In a walking toy, a small roller on each leg's lever follows a cam groove, and this part is the roller's axle. The roller has a bore of 2.56 mm and is 2.3 mm long. It sits against a flat on an acetal lever 4.0 mm thick, which has a plain through hole of 2.24 mm. The groove pushes sideways with up to 95 N, 0.65 mm from that flat. The axle must hold in the lever for good and keep the roller on. Nothing may stand more than 0.8 mm beyond the roller, or wider than its outer end of 3.2 mm. Everything runs greased, and 1.2 million are needed a year.

The axle has to pass through the roller and then grip a smaller hole, so it has two diameters. The shank is 2.5 mm and leaves the roller 0.06 mm of play. The tip is 2.3 mm and carries a fine knurl. On the full shank that knurl would not pass the 2.56 mm bore.

The step between them lies 2.4 mm from the head, which gives the roller 0.1 mm of end play when the step just meets the flat. It can't stop the press by itself: it is a cone 0.2 mm high, and sunk 0.1 mm it bears on only π/4 × (2.4² − 2.3²) = 0.37 mm² of acetal, which yields at about 0.37 × 65 = 24 N, while the tip's grip resists with some 45 MPa × 25 mm² × 0.2 = 225 N. Pressed 0.1 mm too far, the head would clamp the roller. So the ram needs a fixed stop, 4.0 + 2.4 + 0.5 = 6.9 mm above the anvil under the lever. The tip then sits 3.9 mm deep in the lever. A head of 3.1 × 0.5 mm keeps the roller and stays within its outline.

At the step, bending is 95 × 0.65 / 1.19 = 52 MPa, which is little for steel. The acetal round the tip is the limit, so I use nearly its whole thickness. At 1.2 million a year I head the pin cold from C10C wire, with a chamfer at the tip to start it straight.

The part in build123d (millimetres):

```python
"""Stride pin, along z from the underside of its head; the lever's flat lies at z = -2.4.
Knurled at its tip, which is pressed into the lever as far as the step; its head keeps the roller."""

import math
from itertools import pairwise
from build123d import *

PLAY = 0.1  # the roller's end play
LEAD_IN = 0.4
STRIDE_PIN_D, STRIDE_PIN_LENGTH, STRIDE_PIN_HEAD = 2.5, 6.3, (3.1, 0.5)
STRIDE_PIN_TIP, STRIDE_PIN_CONE = 2.3, 0.2  # the tip is stepped down, so that its fine knurl passes through the roller
ROLLER_LENGTH = 2.3
PIN_D, PIN_LENGTH, PIN_HEAD, PIN_HEAD_H = 1.98, 15.4, 3.2, 0.7


def outline(corners):
    """A face through corners (x, y), or (x, y, radius) where a corner is rounded."""
    spots, runs = [Vector(c[:2]) for c in corners], []
    for k, corner in enumerate(corners):
        here = spots[k]
        back, on = (spots[k - 1] - here).normalized(), (spots[(k + 1) % len(spots)] - here).normalized()
        if len(corner) == 2 or not corner[2]:
            runs.append([here])
            continue
        half = math.acos(back.dot(on)) / 2
        leg = min(corner[2] / math.tan(half), 0.49 * (spots[k - 1] - here).length * (1 + (len(corners[k - 1]) == 2)),
                  0.49 * (spots[(k + 1) % len(spots)] - here).length * (1 + (len(corners[(k + 1) % len(spots)]) == 2)))
        runs.append([here + back * leg, here + (back + on).normalized() * leg * (1 - math.sin(half)) / math.cos(half), here + on * leg])
    edges = [Edge.make_three_point_arc(*run) for run in runs if len(run) == 3]
    edges += [Edge.make_line(a[-1], b[0]) for a, b in pairwise(runs + runs[:1])]
    face = Face(Wire(edges))
    return face if face.normal_at().Z > 0 else -face


def pin_profile(d=PIN_D, length=PIN_LENGTH, head=PIN_HEAD, head_h=PIN_HEAD_H):
    r, edge = d / 2, round(head_h / 3, 2)
    return [(0, -length), (r - 0.25, -length), (r, LEAD_IN - length), (r, 0), (head / 2, 0), (head / 2, head_h - edge), (head / 2 - edge, head_h), (0, head_h)]


def stride_pin_profile():
    tip, head = pin_profile(STRIDE_PIN_TIP, STRIDE_PIN_LENGTH)[:3], pin_profile(STRIDE_PIN_D, STRIDE_PIN_LENGTH, *STRIDE_PIN_HEAD)[3:]
    step = -ROLLER_LENGTH - PLAY
    return [*tip, (STRIDE_PIN_TIP / 2, step), (STRIDE_PIN_D / 2, step + STRIDE_PIN_CONE), *head]


with BuildPart() as pin:
    revolve(Plane.XZ * outline(stride_pin_profile()), Axis.Z)

result = pin.part
```
